This piece carries a laser nozzle and its gap sensor, and must shift 1 mm sideways in every direction to centre the nozzle. Heights run from the nozzle's tip. It hangs in a plate with a 68 mm bore up to 99 mm and a 76 mm bore above, closed at 105 mm by a flat face with a 30 mm hole for the beam and the gas; four M6 screws push from the sides at 86 mm. Below, a 31 mm ceramic holder bears at 22 mm and is clamped by a ring with M36 × 1 thread, from 20 to 31 mm. A 1.2 mm sensor lead rises from the ceramic 13 mm off the beam and must come out sideways below the plate, which begins at 72 mm. The beam is 25 mm wide 200 mm up and narrows to the tip. Inside is nitrogen at 20 bar. 400 a year.

Gas pushes the cone down with about 2.3 kN, over its 38 mm top seal. I therefore hang it by a flange, so the plate takes the force and the screws only centre. The flange is 74 mm and the body 66 mm, which leaves 1 mm all round in both bores. Even when fully shifted, 1 mm of flange still rests flat on the ledge, between the chamfers.

The top seal is an O-ring in a flat recess, so it slides with the cone. With 0.1 mm of air above the flange it is squeezed from 2.5 to 2 mm. A second ring seals the ceramic.

The bore is 14 mm up to 60 mm, where the beam is about 8 mm wide, and 30 mm above. The narrow part leaves 4.5 mm of metal beside the 3 mm lead hole, which meets a side hole at 54 mm. The shape is round throughout, so it is turned from 6061, threaded, drilled and anodised.

CAD program (build123d, mm):

```python
"""Sensor cone."""

from collections import namedtuple
from math import acos, radians, sin, tan
from build123d import *

Seat = namedtuple("Seat", "side at d top floor core lead", defaults=(0, 0))  # round recess; core: cast opening; lead: chamfer of a fit
Flat = namedtuple("Flat", "side box top floor cutter lead", defaults=(0,))  # milled face or slot
Holes = namedtuple("Holes", "side at d top depth pitch reamed point", defaults=(0, False, 0))  # tapped if it has a pitch; point: the drill's, where it matters
Slot = namedtuple("Slot", "side at d top depth length turn lead")  # for a dowel of diameter d, which it locates across only
Undercut = namedtuple("Undercut", "side d top floor core")  # recess behind a narrower bore
Turned = namedtuple("Turned", "start outside inside grooves threads", defaults=((), (), ()))
Thread = namedtuple("Thread", "male d pitch mouth end")
STOCK = 3  # how far outside its face a hole's cutter starts
EDGE = 0.5  # chamfer of turned edges
DRILL_POINT = 140
CENTRE = [(0, 0)]


def sign(side):
    return 1 if side[0] == "+" else -1


BODY_FOOT = 105
APERTURE = 30
CONE_D = 66
CONE_FLANGE = 74
CONE_LEDGE = 99
CONE_TOP = BODY_FOOT - 0.1
SENSOR_CONE = Turned(22, [(36, 33), ((46, CONE_D), 50), (CONE_D, CONE_LEDGE), (CONE_FLANGE, CONE_TOP)], [(20, 23.6), (14, 60), (APERTURE, BODY_FOOT - 2), (38, CONE_TOP)], [(34, 31, 33)], [Thread(True, 36, 1, 22, 31)])
LEAD_AT, LEAD_OUT = (0, -13), 54  # the way of the gap sensor's lead
SENSOR_CONE_CUTS = [Holes("-Z", [LEAD_AT], 3, SENSOR_CONE.start, LEAD_OUT + 1 - SENSOR_CONE.start), Holes("-Y", [(0, LEAD_OUT)], 4, -CONE_D / 2, CONE_D / 2 + LEAD_AT[1] + 1)]
AXES = {"X": Vector(1, 0, 0), "Y": Vector(0, 1, 0), "Z": Vector(0, 0, 1)}
CUT = Mode.SUBTRACT


def across(axis, at):
    """The sketch plane across an axis."""
    return {"X": Plane.YZ.offset(at), "Y": Plane.XZ.offset(-at), "Z": Plane.XY.offset(at)}[axis[-1]]


def point(axis, at, uv=(0, 0)):
    return across(axis, at).from_local_coords(tuple(uv))


def facing(side, at=0.0, uv=(0, 0), turn=0.0):
    """The place of a round piece whose own z points to that side."""
    return Plane(point(side, at, uv), across(side, 0).x_dir, AXES[side[1]] * sign(side)).location * Rot(0, 0, turn)


def outline(corners):
    """A polygon; corners with a third number are rounded."""
    runs = []
    for before, corner, after in zip([corners[-1], *corners], corners, [*corners[1:], corners[0]]):
        here = Vector(corner[:2])
        if len(corner) == 2:
            runs.append([here])
            continue
        back, on = (Vector(before[:2]) - here).normalized(), (Vector(after[:2]) - here).normalized()
        half, r = acos(back.dot(on)) / 2, corner[2]
        runs.append([here + back * (r / tan(half)), here + (back + on).normalized() * (r / sin(half) - r), here + on * (r / tan(half))])
    edges = []
    for run, following in zip(runs, [*runs[1:], runs[0]]):
        edges += [Edge.make_three_point_arc(*run)] if len(run) == 3 else []
        edges.append(Edge.make_line(run[-1], following[0]))
    return Face(Wire(edges))


def box_corners(box, r=0):
    u0, v0, u1, v1 = box
    return [(u, v, r) if r else (u, v) for u, v in ((u0, v0), (u1, v0), (u1, v1), (u0, v1))]


def inset(corners, by):
    """The same polygon, drawn in all round."""
    points = [Vector(c[:2]) for c in corners]
    way = 1 if sum(a.cross(b).Z for a, b in zip(points, [*points[1:], points[0]])) > 0 else -1
    moved = []
    for before, here, after, corner in zip([points[-1], *points], points, [*points[1:], points[0]], corners):
        m, n = (Vector(0, 0, way).cross(v).normalized() for v in (here - before, after - here))
        new = here + (m + n) * (by / (1 + m.dot(n)))
        moved.append((new.X, new.Y, *(max(r - by, 3) for r in corner[2:])))
    return moved


def lofted(axis, rows, mode=Mode.ADD):
    return loft([across(axis, at) * outline(corners) for at, corners in rows], ruled=True, mode=mode)


def turned_at(axis, profile, at):
    """A profile of (radius, place along the axis), turned about that axis at each point."""
    with BuildPart(mode=Mode.PRIVATE) as body:
        revolve(Plane.XZ * outline(profile), Axis.Z)
    return [facing("+" + axis[-1], 0, uv) * body.part for uv in at]


def revolved(axis, profile, at=CENTRE, mode=Mode.ADD):
    add(turned_at(axis, profile, at), mode=mode)


def drill_size(holes):
    return round((holes.d - holes.pitch - 0.2 * holes.reamed) * 20) / 20


def drill_depth(holes):
    return holes.depth + 2 * holes.pitch + holes.reamed


def swept_by(cut):
    """The solids that the cutters of a seat, a flat, a slot or some holes sweep."""
    up = sign(cut.side)
    if isinstance(cut, Flat):
        u0, v0, u1, v1 = cut.box
        with BuildSketch(across(cut.side, cut.floor), mode=Mode.PRIVATE) as field:
            with Locations(((u0 + u1) / 2, (v0 + v1) / 2)):
                if min(u1 - u0, v1 - v0) > cut.cutter:
                    RectangleRounded(u1 - u0, v1 - v0, cut.cutter / 2)
                else:
                    SlotOverall(max(u1 - u0, v1 - v0), cut.cutter, rotation=90 * (v1 - v0 > u1 - u0))
        solids = [extrude(field.sketch, abs(cut.top - cut.floor) + 0.5, AXES[cut.side[1]] * up, mode=Mode.PRIVATE)]
        if cut.lead:
            mouth = box_corners(cut.box, cut.cutter / 2)
            solids.append(lofted(cut.side, [(cut.top - up * (cut.lead + 0.5), inset(mouth, 0.5)), (cut.top + up * 0.5, inset(mouth, -cut.lead - 0.5))], Mode.PRIVATE))
        return solids
    if isinstance(cut, Slot):
        with BuildSketch(across(cut.side, cut.top - up * cut.lead), mode=Mode.PRIVATE) as slot:
            with Locations(cut.at):
                SlotOverall(cut.length, cut.d, rotation=cut.turn)
        out = AXES[cut.side[1]] * up
        return [extrude(slot.sketch, cut.depth - cut.lead, -out, mode=Mode.PRIVATE), extrude(slot.sketch, cut.lead + 0.5, out, taper=-45, mode=Mode.PRIVATE)]
    if isinstance(cut, Undercut):
        return turned_at(cut.side, box_corners((0, cut.top, cut.d / 2, cut.floor)), CENTRE)
    if isinstance(cut, Seat):
        r, over = cut.d / 2, cut.top + up * 0.5
        mouth = [(r + cut.lead + 0.5, over), (r, cut.top - up * cut.lead)] if cut.lead else [(r, over)]
        return turned_at(cut.side, [(0, over), *mouth, (r, cut.floor), (0, cut.floor)], cut.at)
    r, core, over, end = cut.d / 2, drill_size(cut) / 2, cut.top + up * STOCK, cut.top - up * drill_depth(cut)
    step = [(r, cut.top - up * cut.depth), (core, cut.top - up * cut.depth)] if core < r else []
    return turned_at(cut.side, [(0, over), (r, over), *step, (core, end), (0, end - up * core / tan(radians((cut.point or DRILL_POINT) / 2)))], cut.at)


def machined(cuts):
    """Takes seats, flats and holes out of the part that is being built."""
    add([solid for cut in cuts for solid in swept_by(cut)], mode=CUT)


def contour(start, steps):
    """(radius, z) along the outside or the inside of a round piece."""
    points = []
    for d, end in steps:
        first, last = d if isinstance(d, tuple) else (d, d)
        points += [p for p in ((first / 2, start), (last / 2, end)) if p not in points[-1:]]
        start = end
    return points


def section(piece):
    """The half section of a round piece, outside and inside, with its square edges chamfered."""
    outside = contour(piece.start, piece.outside)
    loop = outside + contour(piece.start, piece.inside or [(0, outside[-1][1])])[::-1]
    sides = [], []
    for k, (before, here, after) in enumerate(zip([loop[-1], *loop], loop, [*loop[1:], loop[0]])):
        a, b = Vector(here) - Vector(before), Vector(after) - Vector(here)
        edge = here[0] > 0 and min(a.length, b.length) > 2.4 * EDGE and a.normalized().cross(b.normalized()).Z > 0.99
        ends = [Vector(here) - a.normalized() * EDGE, Vector(here) + b.normalized() * EDGE] if edge else [Vector(here)]
        sides[k >= len(outside)].extend((round(p.X, 4), round(p.Y, 4)) for p in ends)
    return sides[0], sides[1][::-1]


def lathed(piece):
    """Revolves a round piece about z, and cuts its bores and grooves."""
    outside, inside = section(piece)
    revolved("Z", [(0, outside[0][1]), *outside, (0, outside[-1][1])])
    bore = []
    for r, z in [*inside, (0, 0)]:
        if r:
            bore.append((r, z))
        elif bore:
            revolved("Z", [(0, bore[0][1]), *bore, (0, bore[-1][1])], mode=CUT)
            bore = []
    for d, start, end in piece.grooves:
        revolved("Z", box_corners((d / 2, start, d / 2 + 4, end)), mode=CUT)


with BuildPart() as cone:
    lathed(SENSOR_CONE)
    machined(SENSOR_CONE_CUTS)

result = cone.part
```
